Please design the lid that closes the underside of a small servo and carries its circuit board. The metal case above it is 40.4 x 20 mm, with a pocket whose side walls are at y = ±8.5, straight from x = -12.3 to -1.7. Take the centre of the joint face as datum, with depths measured downward.

The board is 0.8 mm thick with its top 0.2 mm deep. It spans x = -17.9 to 13.2 and y = ±7.5, but beyond x = -14 it narrows to y = ±3.2, and the two corners at that step are cut by 1.1 mm. The motor's back holds it down around x = 10.2, where a 6 x 14 mm foam pad, 1.2 mm thick when free, must press it up; its other end needs support. Four 2 mm screws at (±18.1, ±7.9) enter from below, with heads 3.4 mm across and 0.7 mm high that may not stand proud. A 0.8 mm rubber cord must seal the joint against splashes without seals at the screws. In the middle of the case's end wall at -x, a notch 6 mm wide and 2.2 mm high opens onto the joint; the lid must close it and squeeze the lead's rubber grommet there, which is 2.5 mm high when free. Total depth is limited to 3.2 mm. We build 5,000 a year.

The lid needs a tray, a seal groove and sunk screw heads within 3.2 mm of depth, all of which one moulding in PA6-GF30 gives. I make it 2.8 mm deep with a 1 mm floor. That leaves 0.8 mm under the board, so the foam is squeezed by a third, and a small ledge of the same height carries the board's free end.

The groove is 0.96 mm wide and 0.62 mm deep, which squeezes the cord by 22%. Across the notch the cord bears on the grommet, which the lid squeezes by 0.3 mm. It cuts the corners inside the screws, so their holes lie outside the seal. The price is a wall of only about 0.5 mm outside the groove along the sides.

Each corner is relieved 1.5 mm deep, which sinks the 0.7 mm heads and leaves 1.3 mm of plastic under them. Two lips, 10 mm long, rise 0.8 mm into the case's pocket with 0.15 mm of play a side and locate the lid sideways while the screws go in.

The part in build123d (millimetres):

```python
"""Bottom cover. Its underside is at z = 0 and the joint face at z = 2.8, so a depth in the brief is 2.8 - z here."""

from functools import cache
from math import sqrt
from build123d import *

UP = (Align.CENTER, Align.CENTER, Align.MIN)
DRAFT = 0.6  # degrees; the outer sides have twice this, the shallow tray, groove and lips none
ROOT_R = 0.4  # in the inside corners of mouldings
LENGTH, WIDTH, CORNER_R = 40.4, 20, 1.8
COVER_H = 2.8
SCREW_X, SCREW_Y = 18.1, 7.9  # four case screws from below
SCREW_CLEAR_D = 2.2
PILOT_PLAY = 0.15  # a side, for the cover's lips that enter the pocket
OUTPUT_X = -10.4  # the servo's output axis
GLAND_X = 18.75
GLAND_W = 0.96
GLAND_H = 0.62
LOOP_R = 2
ROOM_HALF = 8.6
POCKET_HALF = 8.5
RELIEF_SIZE, RELIEF_DEPTH, RELIEF_R, RELIEF_DRAFT, COVER_EDGE_R = 4.7, 1.5, 2.2, 8, 0.4
COVER_WALL, TRAY_X, TRAY_HALF, TRAY_REACH, TRAY_R = 1, 18.2, 7.7, 7.8, 1
LIP_X, LIP_L, LIP_H = -7, 10, 0.8
LEDGE_L, LEDGE_W = 1.6, 1  # under the free end of the board
DECK_PLAY = 0.05
MOTOR_FOOT_H = 0.2
BOARD_T = 0.8
BOARD_Z = COVER_H - MOTOR_FOOT_H - BOARD_T
SCREW_PLACES = [(sx * SCREW_X, sy * SCREW_Y) for sx in (-1, 1) for sy in (-1, 1)]


def both_sides(half):
    """An outline that is symmetric about X, from its points on the +Y side in order of rising X."""
    return [(x, -y) for x, y in half] + half[::-1]


def octagon(end_x, half, reach, radius):
    """An eight-sided outline: its slanting sides pass inside the screws, those at the -X end at reach from the output axis."""
    diagonal = reach * sqrt(2) - OUTPUT_X
    side = [(-end_x, diagonal - end_x), (half - diagonal, half), (diagonal - half, half), (end_x, diagonal - end_x)]
    with BuildSketch(mode=Mode.PRIVATE) as outline:
        Polygon(*both_sides(side), align=None)
        fillet(outline.vertices(), radius)
    return outline.sketch


def gland_outline(grow=0):
    """The inner edge of the sealing groove, moved outward by grow."""
    half = ROOM_HALF - DECK_PLAY + grow
    return octagon(GLAND_X + grow, half, half, LOOP_R + grow)


def corner_squares(size, radius):
    """A square of that size in each corner of the footprint, rounded toward the middle."""
    with BuildSketch(mode=Mode.PRIVATE) as squares:
        with GridLocations(LENGTH, WIDTH, 2, 2):
            RectangleRounded(2 * size, 2 * size, radius)
    return squares.sketch


@cache
def cover_skin():
    """The bottom cover's outside: a shallow block with its corners relieved for the screw heads."""
    with BuildPart() as skin:
        with BuildSketch(Plane.XY.offset(COVER_H)):
            RectangleRounded(LENGTH, WIDTH, CORNER_R)
        extrude(amount=-COVER_H, taper=2 * DRAFT)
        fillet(skin.edges().group_by(Axis.Z)[0], COVER_EDGE_R)
        with BuildSketch(Plane.XY.offset(RELIEF_DEPTH)):
            add(corner_squares(RELIEF_SIZE, RELIEF_R))
        extrude(amount=-RELIEF_DEPTH, taper=-RELIEF_DRAFT, mode=Mode.SUBTRACT)
    return skin.part


with BuildPart() as cover:
    add(cover_skin())
    # Tray for the board, with a ledge under its free end
    with BuildSketch(Plane.XY.offset(COVER_WALL)):
        add(octagon(TRAY_X, TRAY_HALF, TRAY_REACH, TRAY_R))
        add(corner_squares(RELIEF_SIZE + COVER_WALL, RELIEF_R + COVER_WALL), mode=Mode.SUBTRACT)
    extrude(amount=COVER_H, mode=Mode.SUBTRACT)
    fillet(cover.edges().filter_by_position(Axis.Z, COVER_WALL - 0.01, COVER_WALL + 0.01).filter_by(Plane.XY), ROOT_R)
    with Locations((-TRAY_X, 0, COVER_WALL)):
        Box(LEDGE_L, LEDGE_W, BOARD_Z - COVER_WALL, align=(Align.MIN, Align.CENTER, Align.MIN))
    # Groove for the sealing loop
    with BuildSketch(Plane.XY.offset(COVER_H)):
        add(gland_outline(GLAND_W))
        add(gland_outline(), mode=Mode.SUBTRACT)
    extrude(amount=-GLAND_H, mode=Mode.SUBTRACT)
    # Lips that pilot it in the metal case's pocket
    with BuildSketch(Plane.XY.offset(COVER_H)):
        with Locations((LIP_X, TRAY_HALF)):
            Rectangle(LIP_L, POCKET_HALF - PILOT_PLAY - TRAY_HALF, align=(Align.CENTER, Align.MIN))
        mirror(about=Plane.XZ)
    extrude(amount=LIP_H, dir=(0, 0, 1))
    with Locations(*SCREW_PLACES):
        Cylinder(SCREW_CLEAR_D / 2, COVER_H, align=UP, mode=Mode.SUBTRACT)

result = cover.part
```
